The quill is the sliding barrel of a nail grinder. It holds burr spindle and motor, and gives way upward when the toe pushes. Datum: tool axis, z up, burr tip at z = -84.

- Two 685 bearings (5 × 11 × 5) start at z = -24 and -4; a felt ring 11.5 × 1 lies below the lower.
- Motor 16 mm across, z = 19 to 45, on a 15.9 mm collar from z = 15 that must be locked.
- A coupling 9.5 mm across turns between; its set screws at z = 4 and 10.3 need a key.
- Ball guide rail, 7 mm wide, at x = 12: M2 screws at z = 17, 32 and 47.
- On top at z = 49.5: a spring bridge with two M2 screws on radius 10.2, at 45° and 225° from x, and a 2 mm signal pin at y = -10.2.
- Housing: bore 22 below z = 14, 26 above; its floor there stops the quill.
- Its weight presses on the toe, beside a spring of about 1 N.
- Two a year.

Since the quill's weight rests on the toe, it is turned from acetal: about 29 g, where aluminium would weigh 55 g and add a quarter of a newton. Acetal also takes light press fits well.

Outside it is 21 mm at the nose and 25 mm above, 0.5 mm clear of the housing all round, so only the ball guide touches. The step at z = 14 is the lower stop.

The bearing seats are 10.92 mm, a light press, with a 10 mm waist between them as a shoulder for both. The lower seat is 1.5 mm deeper than its bearing and grips the felt. Above, the bore opens to 11.5 mm for the coupling and 15.96 mm for the motor. An M2 thread at z = 17 takes a screw that locks the collar, in case the warm socket lets go.

The rail lies on a milled flat, with 4 mm of wall behind it for the M2 threads. Two 2.5 mm holes let a key reach the coupling.

The model, in CadQuery:

```python
"""Quill."""

import cadquery as cq

PRESS = 0.08  # interference of a bearing in a bored plastic seat; a lip or shoulder takes its thrust
SNUG = 0.04  # interference where screws, a pin or barbs do the holding
DOWEL_GRIP = 0.02
DOWEL_ROOM = 0.8
BEARINGS = {"6805": (25, 37, 7), "6804": (20, 32, 7), "6802": (15, 24, 5), "685": (5, 11, 5)}
NOSE_D = 21
NOSE_END = -25.5
QUILL_D = 25
QUILL_STEP = 14
QUILL_TOP = 49.5
RAIL_X = 12
RAIL_Z = (12, 52)
RAIL_W = 7
RAIL_H = 4.8
RAIL_PITCH = 15
SPINDLE_BEARING_Z = (-24, -4)
TOOL_MOTOR_Z = 19
TOOL_MOTOR_D = 16
TOOL_MOTOR_LENGTH = 26
COLLAR_Z = 15
COUPLING_SCREW_Z = (4, 10.3)
QUILL_KEY = 2.5
BRIDGE_SPAN = 20.4
BRIDGE_WAY = 45
VANE_R = 10.2
VANE_SUNK = 4
LEAD_IN = 0.5

RAIL_SCREWS = [(0, sum(RAIL_Z) / 2 + k * RAIL_PITCH) for k in (-1, 0, 1)]
QUILL_OUTSIDE = [
    (NOSE_D / 2 - 0.5, NOSE_END),
    (NOSE_D / 2, NOSE_END + 0.5),
    (NOSE_D / 2, QUILL_STEP),
    (QUILL_D / 2 - 0.4, QUILL_STEP),
    (QUILL_D / 2, QUILL_STEP + 0.4),
    (QUILL_D / 2, QUILL_TOP),
]
QUILL_SEAT, QUILL_WAIST, QUILL_RELIEF, QUILL_SOCKET = BEARINGS["685"][1] - PRESS, 10, 11.5, TOOL_MOTOR_D - SNUG
QUILL_SEAT_TOP, QUILL_SOCKET_TOP, QUILL_MOUTH = SPINDLE_BEARING_Z[1] + BEARINGS["685"][2] + 0.5, TOOL_MOTOR_Z + TOOL_MOTOR_LENGTH, TOOL_MOTOR_D + 0.2
NOSE_SEAT_TOP = SPINDLE_BEARING_Z[0] + BEARINGS["685"][2]
QUILL_INSIDE = [  # from the top down
    (QUILL_MOUTH / 2, QUILL_TOP),
    (QUILL_MOUTH / 2, QUILL_SOCKET_TOP),
    (QUILL_SOCKET / 2, QUILL_SOCKET_TOP - (QUILL_MOUTH - QUILL_SOCKET) / 2),
    (QUILL_SOCKET / 2, COLLAR_Z),
    (QUILL_RELIEF / 2 + LEAD_IN, COLLAR_Z),
    (QUILL_RELIEF / 2, COLLAR_Z - LEAD_IN),
    (QUILL_RELIEF / 2, QUILL_SEAT_TOP),
    (QUILL_SEAT / 2, QUILL_SEAT_TOP - (QUILL_RELIEF - QUILL_SEAT) / 2),
    (QUILL_SEAT / 2, SPINDLE_BEARING_Z[1]),
    (QUILL_WAIST / 2, SPINDLE_BEARING_Z[1]),
    (QUILL_WAIST / 2, NOSE_SEAT_TOP),
    (QUILL_SEAT / 2, NOSE_SEAT_TOP),
    (QUILL_SEAT / 2, NOSE_END + LEAD_IN),
    (QUILL_SEAT / 2 + LEAD_IN, NOSE_END),
]
VANE_AT, VANE_HOLE, BRIDGE_TAPPED = (0, -VANE_R), 2 - DOWEL_GRIP, 5.5
COLLAR_LOCK = (0, (COLLAR_Z + TOOL_MOTOR_Z) / 2)

quill = (
    cq.Workplane("XZ")
    .polyline(QUILL_OUTSIDE + QUILL_INSIDE)
    .close()
    .revolve(360, (0, 0, 0), (0, 1, 0))
)

# flat for the rail
flat = cq.Workplane("XY", origin=(RAIL_X, 0, QUILL_STEP)).box(
    QUILL_D - RAIL_X, 2 * RAIL_W, QUILL_TOP - QUILL_STEP, centered=(False, True, False)
)
quill = quill.cut(flat)

# tapped M2
rail_holes = (
    cq.Workplane("YZ", origin=(TOOL_MOTOR_D / 2 - 0.5, 0, 0))
    .pushPoints(RAIL_SCREWS)
    .circle(2 / 2)
    .extrude(RAIL_X + RAIL_H - TOOL_MOTOR_D / 2 + 0.5)
)
quill = quill.cut(rail_holes)

top = cq.Workplane("XY", origin=(0, 0, QUILL_TOP))
bridge_holes = top.polarArray(BRIDGE_SPAN / 2, BRIDGE_WAY, 360, 2).circle(2 / 2).extrude(-BRIDGE_TAPPED)  # tapped M2
quill = quill.cut(bridge_holes)

key_holes = (
    cq.Workplane("XZ")
    .pushPoints([(0, z) for z in COUPLING_SCREW_Z])
    .circle(QUILL_KEY / 2)
    .extrude(QUILL_D / 2)
)
collar_hole = cq.Workplane("XZ").center(*COLLAR_LOCK).circle(2 / 2).extrude(QUILL_D / 2)  # tapped M2
quill = quill.cut(key_holes).cut(collar_hole)

vane_hole = (
    cq.Workplane("XY", origin=(*VANE_AT, QUILL_TOP))
    .circle(VANE_HOLE / 2)
    .extrude(-(VANE_SUNK + DOWEL_ROOM))
)
quill = quill.cut(vane_hole)

result = quill
```
